- Body of a small teaching delta robot that pupils carry; it stands on a pedestal. Datum: centre of the flat underside, z up.
- Three servos, 120° apart. Each flange sits on an upright plane through the centre axis. The output is square to that plane, 103.5 mm out and 21 up. The case, 40 × 19.8, is centred 93 out and reaches 29 behind the plane. M4 × 20 screws on 48 × 10 pass the 2.5 mm flange; no spanner reaches their 3.2 mm nuts. The lead leaves the case's outer end through a 3 mm grommet.
- A 1 mm controller board is screwed up against three points 7.5 up; its pins stand 0.7 above it. Its four sockets face one side.
- A 2 mm plastic cover closes the board's bay and the leads' grooves from below, sunk 0.5 into the underside. The board's three screws hold it, and so do three M3 × 8, one in each arm, 103 out and 7.5 behind the servo's plane, where its posts bear 3.3 up.
- Three M6 bolts hold it down. Tool wires may rise through the middle, where a pedestal is bored for them.
- With a lever at its lowest, a 5 mm rod crosses each arm, its axis running from 159.7 out, 5.2 below, to 64.5 out, 139.8 up.
- Each servo reacts 0.92 N m. 25 a year.

Three accurate servo seats and room for a board, at 25 a year, point to one milled 6061 body from a plasma-cut blank, not a casting.

Each arm is 15 mm thick, with a 41 × 20.5 window. Hexagonal traps 1.8 deep hold the nuts. An M4 × 20 then passes 2.5 of flange, 13.2 of arm and a 3.2 nut, with 1.1 to spare.

At 36 mm high, the arm keeps 4.35 above the window's relieved corners. Below them, a 9 mm deep lead groove leaves 1.35. The arms end 125 out, where the lowest rod clears the top edge by 3.9.

A 25 mm pocket from above and a 9 mm bay from below save mass and leave a 2 mm web. Round the central opening and the bolt holes the floor stays 11 thick down to the underside, so the bolts clamp solid metal. The board's pins clear the bay's roof by 0.8. The underside is milled first, then the top, then each seat by indexing.

CAD program (build123d, mm):

```python
"""Base."""

from math import hypot
from build123d import *

ARM_ANGLES = (-90, 30, 150)
BASE_R, BASE_H, ARM_W, ARM_TIP_R = 125, 36, 15, 10
SIDE_DIST, SIDE_SKEW, SIDE_BLEND = 37.5, -7, 10
POCKET_WALL, POCKET_DEPTH, POCKET_R = 10, 25, 10
OPENING_DIST, OPENING_R, OPENING_CHAMFER = 12.5, 10, 1  # a rounded triangle through the pocket's floor
MOUNT_D, MOUNT_PCD = 8, 41  # three M6 bolts hold it on a pedestal 100 to 200 across, which bears the rim too
SERVO_R, AXIS_Z = 93, 21
WINDOW_L, WINDOW_W = 41, 20.5  # standard-size servo seat
WINDOW_R, WINDOW_RELIEF = 2.6, 0.4  # round corners, relieved for the case's edges
LEAD_WAY = (5.5, 7.5)  # in the window's outer end: passes the servo's grommet with the lead folded over it
TRAP_FLATS, TRAP_DEPTH, TRAP_R = 7.2, 1.8, 0.8  # the servo's nuts are sunk in traps, as no spanner has room there
SERVO_HOLES, M4_CLEAR = (48, 10), 4.5  # standard-size servo screw pattern
BAY_WALL, BAY_DEPTH, BAY_CORNER = 3, 9, 3.2
CENTRE_BOSS_R, MOUNT_BOSS_R = 17, 6
GROOVE_W, GROOVE_START, GROOVE_END = 10, 55, 98
NOTCH_R, NOTCH_W, NOTCH_EDGE_R = 86, 8, 1.2
PAD_AT, PAD_D, PAD_Z = (45, 3), 7.5, 7.5
SEAT_AT, SEAT_Z = (103, -ARM_W / 2), 3.3
COVER_THREAD_DEPTH, COVER_DRILL_DEPTH = 6.5, 8.5
PORTS = {"inlet": (-19, 15), "tool": (-3, 11), "stop": (12, 13), "usb": (28, 12)}  # place along the board's back edge, width
M3 = 3
M3_CORE = 2.5
ARMS = [Rot(0, 0, a) for a in ARM_ANGLES]
BAY = Rot(0, 0, SIDE_SKEW)  # its y points to the base's back face
PADS = [arm * Pos(*PAD_AT) for arm in ARMS]
SEATS = [arm * Pos(*SEAT_AT) for arm in ARMS]
FROM_START = (Align.MIN, Align.CENTER)
STANDING = (Align.CENTER, Align.CENTER, Align.MIN)


def radius(point):
    return hypot(point.X, point.Y)


def base_outline():
    with BuildSketch() as plan:
        RegularPolygon(SIDE_DIST, 3, major_radius=False, rotation=ARM_ANGLES[0] + SIDE_SKEW)
        with Locations([arm * Pos(0, -ARM_W / 2) for arm in ARMS]):
            Rectangle(BASE_R, ARM_W, align=FROM_START)
        fillet([v for v in plan.vertices() if radius(v) < BASE_R - 1], SIDE_BLEND)
    return plan.sketch


def rounded_triangle(side_dist, corner_r):
    with BuildSketch() as plan:
        RegularPolygon(side_dist, 3, major_radius=False, rotation=ARM_ANGLES[0] + SIDE_SKEW)
        fillet(plan.vertices(), corner_r)
    return plan.sketch


def pocket_outline():
    return rounded_triangle(SIDE_DIST - POCKET_WALL, POCKET_R)


def opening_outline():
    return rounded_triangle(OPENING_DIST, OPENING_R)


def mount_places(skew=SIDE_SKEW):
    return [Rot(0, 0, a + 180 + skew) * Pos(MOUNT_PCD / 2, 0) for a in ARM_ANGLES]


def boss_outline(gap=0, skew=SIDE_SKEW):
    """The island round the opening and the bolt holes, which bears on the pedestal."""
    with BuildSketch() as plan:
        Circle(CENTRE_BOSS_R + gap)
        with Locations(mount_places(skew)):
            Circle(MOUNT_BOSS_R + gap)
        fillet([v for v in plan.vertices() if abs(radius(v) - CENTRE_BOSS_R - gap) < 0.01], BAY_CORNER - gap)
    return plan.sketch


def bay_outline(gap=0, to_seats=False):
    """The bay with a groove along each arm."""
    end = SEAT_AT[0] + GROOVE_W / 2 if to_seats else GROOVE_END
    boss = boss_outline(gap)
    with BuildSketch() as plan:
        RegularPolygon(SIDE_DIST - BAY_WALL - gap, 3, major_radius=False, rotation=ARM_ANGLES[0] + SIDE_SKEW)
        with Locations([arm * Pos((GROOVE_START + end) / 2, -ARM_W / 2) for arm in ARMS]):
            SlotOverall(end - GROOVE_START - 2 * gap, GROOVE_W - 2 * gap)
        add(boss, mode=Mode.SUBTRACT)
    return plan.sketch


def notch_outline(arm):
    """The way of a servo's lead through the wall of its groove, rounded on both sides so that it can't chafe."""
    wall, mouth = (ARM_W - GROOVE_W) / 2, 2 * BAY_CORNER
    middle = arm * Pos(NOTCH_R, wall / 2 - ARM_W)
    with BuildSketch() as plan:
        with Locations(middle):
            Rectangle(NOTCH_W, wall + mouth)
            with GridLocations(0, wall + mouth, 1, 2):
                SlotOverall(NOTCH_W + mouth + 3 * NOTCH_EDGE_R, mouth)
        fillet(plan.vertices().sort_by_distance(middle.position)[:4], NOTCH_EDGE_R)
    return plan.sketch


def port_outline(x, width):
    """An opening through the base's back face."""
    with BuildSketch() as plan, Locations(BAY * Pos(-x, SIDE_DIST - BAY_WALL / 2)):
        RectangleRounded(width, BAY_WALL + 2 * BAY_CORNER + 1, BAY_CORNER)
    return plan.sketch


def deep_outline():
    """The bay less the three pads that the board is clamped on."""
    bay = bay_outline()
    with BuildSketch() as plan:
        add(bay)
        with Locations([pad * Rot(0, 0, 60 + SIDE_SKEW) * Pos(PAD_D / 2, 0) for pad in PADS]):
            SlotOverall(2 * PAD_D, PAD_D, mode=Mode.SUBTRACT)
        roots = [v for v in plan.vertices() if any(PAD_D / 2 + 0.1 < (Vector(v) - pad.position).length < PAD_D for pad in PADS)]
        fillet(roots, BAY_CORNER)
    return plan.sketch


def flange_face(arm):
    return Plane(arm * Pos(SERVO_R, 0, AXIS_Z) * Rot(-90, 0, 0))


def window_outline():
    """A servo's seat, with x toward the arm's tip and y down."""
    inset = 2 * (WINDOW_R - WINDOW_RELIEF)
    with BuildSketch() as plan:
        RectangleRounded(WINDOW_L, WINDOW_W, WINDOW_R)
        with GridLocations(WINDOW_L - inset, WINDOW_W - inset, 2, 2):
            Circle(WINDOW_R)
        with Locations((WINDOW_L / 2, 0)):
            RectangleRounded(2 * LEAD_WAY[0], LEAD_WAY[1], WINDOW_R)
    return plan.sketch


def trap_outline():
    with BuildSketch() as plan:
        RegularPolygon(TRAP_FLATS / 2, 6, major_radius=False, rotation=30)
        fillet(plan.vertices(), TRAP_R)
    return plan.sketch


outline, pocket, opening, window, trap = base_outline(), pocket_outline(), opening_outline(), window_outline(), trap_outline()
ways = [notch_outline(arm) for arm in ARMS] + [port_outline(*port) for port in PORTS.values()]
bay, deep, seats = bay_outline(), deep_outline(), bay_outline(to_seats=True)
with BuildPart() as base:
    extrude(outline, BASE_H)
    fillet([e for e in base.edges().group_by(Axis.Z)[0] if radius(e.center()) > BASE_R - 1], ARM_TIP_R)
    extrude(Pos(0, 0, BASE_H) * pocket, -POCKET_DEPTH, mode=Mode.SUBTRACT)
    extrude(opening, BASE_H, mode=Mode.SUBTRACT)
    floor = base.faces().filter_by(Plane.XY).sort_by(Axis.Z)[1]
    chamfer(floor.inner_wires()[0].edges(), OPENING_CHAMFER)
    with Locations(mount_places()):
        Hole(MOUNT_D / 2)
    for arm in ARMS:
        with BuildSketch(flange_face(arm)):
            add(window)
            with GridLocations(*SERVO_HOLES, 2, 2):
                Circle(M4_CLEAR / 2)
        extrude(amount=-ARM_W, mode=Mode.SUBTRACT)
        with BuildSketch(flange_face(arm).offset(-ARM_W)), GridLocations(*SERVO_HOLES, 2, 2):
            add(trap)
        extrude(amount=TRAP_DEPTH, mode=Mode.SUBTRACT)
    # Bay for the board and the leads
    extrude(seats, SEAT_Z, mode=Mode.SUBTRACT)
    extrude(bay, PAD_Z, mode=Mode.SUBTRACT)
    extrude(deep, BAY_DEPTH, mode=Mode.SUBTRACT)
    for way in ways:
        extrude(way, BAY_DEPTH, mode=Mode.SUBTRACT)
    with Locations([pad * Pos(0, 0, PAD_Z) for pad in PADS] + [seat * Pos(0, 0, SEAT_Z) for seat in SEATS]):
        Cylinder(M3 / 2, COVER_THREAD_DEPTH, align=STANDING, mode=Mode.SUBTRACT)
        Cylinder(M3_CORE / 2, COVER_DRILL_DEPTH, align=STANDING, mode=Mode.SUBTRACT)

result = base.part
```
